A heavy-lift quadcopter needs 13-inch propellers, and this is the one that turns clockwise seen from above. 2,000 a year, plus crash spares.
- Swept diameter 330 mm.
- Thrust 27.7 N in hover at 6,500 rpm, and 62 N at 9,650 rpm for up to ten seconds, for no more than 1.4 N m.
- The motor offers a flat grooved seat, 19 mm across, and a 5.97 mm stud with an M6 thread that stands 25 mm above it. A 12 mm washer, 1.6 mm thick, and a lock nut 7 to 8 mm high clamp the hub.
- It must run true on the stud and be balanced.
- The air is dusty, up to 35 °C.
- Users change it in the field with one spanner, and it should be cheap enough to throw away.

Thousands of cheap, identical blades call for injection moulding. PA6-GF30 gives a stiff blade that still stands knocks.

With the diameter fixed, I use three blades to take up the power. The chord is widest at 35 mm, 60 mm from the axis, and the outer part has about 200 mm of pitch. Thickness falls from 4.7 mm at the root to 1.3 mm at the tip, as the load does. The edges are 0.8 mm thick and grow blunt toward the hub, so the root has no thin corner.

The hub is 20 mm across and 13 mm high; with washer and nut it uses at most 22.6 of the stud's 25 mm. Three pockets from below, between the blades, leave walls of about 2 to 2.7 mm there, so it cools more evenly. The hub tapers by 2 degrees both ways from its parting line.

The bore is reamed to 6 mm after moulding, because the propeller is centred and balanced on it.

The model, in CadQuery:

```python
"""Propeller CW."""

import math
import cadquery as cq

DRAFT = 2
SHAFT_D = 6
PROP_R, BLADES, TIP_R = 165, 3, 3
PROP_HUB_D, PROP_HUB_H, PROP_BORE, PROP_PARTING = 20, 13, SHAFT_D, 6  # the bore is reamed, and the propeller balanced on it
HUB_EDGE, HUB_GROOVE = 0.8, (7.3, 1.4, 0.6)  # the ring round the washer's seat: radius, width, depth
PROP_POCKET = (6.2, 2.4, 62, 10.5)  # between the blades: radius, width, degrees, depth
PIN_DRAFT = 0.6  # of the pockets
BLADE_LAND, BLADE_CAMBER = 0.8, 0.035
ROOT_LANDS = {5: 4, 11: 3, 18: 1.5}  # by radius: the edges grow blunt toward the hub, so that the root has no thin corner
BLADE = [(5, -8, 8, 3.8, 8.2, 4.7), (11, -8, 7.6, 3.5, 8.6, 4.7), (18, -9.4, 8.4, 2.7, 9.4, 4.6), (30, -14, 11, 0.8, 10.8, 4.4), (45, -17.5, 13.5, -0.2, 11.4, 4.1),
         (60, -18, 15, -0.2, 11.5, 3.9), (80, -17, 15, 0.8, 11.4, 3.5), (100, -15, 14, 2.4, 11, 3), (120, -12.5, 12.5, 4, 10.6, 2.5),
         (140, -9.8, 10.2, 5.5, 10.1, 2), (153, -8, 8.4, 6.3, 9.8, 1.7), (166, -6, 6.4, 7, 9.5, 1.3)]


def turned(profile):
    """A half section of (radius, z) points, revolved about z."""
    return cq.Workplane("XZ").polyline(profile).close().revolve(360, (0, 0, 0), (0, 1, 0))


def camber_point(row, t):
    """(y, z) on the mean line of a blade section, from the leading edge (t = 0) to the trailing edge (1)."""
    _, y_back, y_front, z_back, z_front, _ = row
    return y_front + (y_back - y_front) * t, z_front + (z_back - z_front) * t + 4 * BLADE_CAMBER * (y_front - y_back) * t * (1 - t)


def blade_side(row, side):
    points, land = [], ROOT_LANDS.get(row[0], BLADE_LAND)
    for t in (0, 0.04, 0.12, 0.3, 0.5, 0.75, 1):
        y, z = camber_point(row, t)
        points.append((y, z + side * (land + (row[5] - land) * 2.6 * math.sqrt(t) * (1 - t)) / 2))
    return points


def make_blade():
    sections = []
    for row in BLADE:
        upper, lower = blade_side(row, 1), blade_side(row, -1)
        section = (
            cq.Workplane("YZ", origin=(row[0], 0, 0))
            .moveTo(*upper[0])
            .spline(upper[1:], includeCurrent=True)
            .lineTo(*lower[-1])
            .spline(lower[-2::-1], includeCurrent=True)
            .close()
        )
        sections.append(section.val())
    # the square tip with its rounded corners
    outline = (
        cq.Workplane("XY", origin=(0, 0, -PROP_HUB_H))
        .polyline([(0, -PROP_R), (PROP_R, BLADE[-1][1] + 1), (PROP_R, BLADE[-1][2] - 1), (0, PROP_R)])
        .close()
        .extrude(3 * PROP_HUB_H)
        .edges("|Z and >X")
        .fillet(TIP_R)
    )
    return cq.Workplane(obj=cq.Solid.makeLoft(sections)).intersect(outline)


def make_pocket():
    radius, width, arc, depth = PROP_POCKET
    c, s = math.cos(math.radians(arc / 2)), math.sin(math.radians(arc / 2))
    inner, outer = radius - width / 2, radius + width / 2
    end_x, end_y = radius * c - width / 2 * s, radius * s + width / 2 * c
    return (
        cq.Workplane("XY")
        .moveTo(outer * c, -outer * s)
        .threePointArc((outer, 0), (outer * c, outer * s))
        .threePointArc((end_x, end_y), (inner * c, inner * s))
        .threePointArc((inner, 0), (inner * c, -inner * s))
        .threePointArc((end_x, -end_y), (outer * c, -outer * s))
        .close()
        .extrude(depth, taper=PIN_DRAFT)
    )


def make_propeller_ccw():
    hub, lean = PROP_HUB_D / 2, math.tan(math.radians(DRAFT))
    ring, wide, deep = HUB_GROOVE
    propeller = turned([(0, 0), (hub - PROP_PARTING * lean, 0), (hub, PROP_PARTING), (hub - (PROP_HUB_H - PROP_PARTING) * lean, PROP_HUB_H), (0, PROP_HUB_H)])
    propeller = propeller.edges(">Z").fillet(HUB_EDGE)
    propeller = propeller.cut(turned([(ring - wide / 2, PROP_HUB_H), (ring - wide / 4, PROP_HUB_H - deep), (ring + wide / 4, PROP_HUB_H - deep), (ring + wide / 2, PROP_HUB_H)]))
    blade, pocket = make_blade(), make_pocket()
    for i in range(BLADES):
        propeller = propeller.union(blade.rotate((0, 0, 0), (0, 0, 1), i * 360 / BLADES))
    propeller = propeller.cut(cq.Workplane("XY").circle(PROP_BORE / 2).extrude(PROP_HUB_H))
    for i in range(BLADES):
        propeller = propeller.cut(pocket.rotate((0, 0, 0), (0, 0, 1), (i + 0.5) * 360 / BLADES))
    return propeller


result = make_propeller_ccw().mirror("XZ")
```
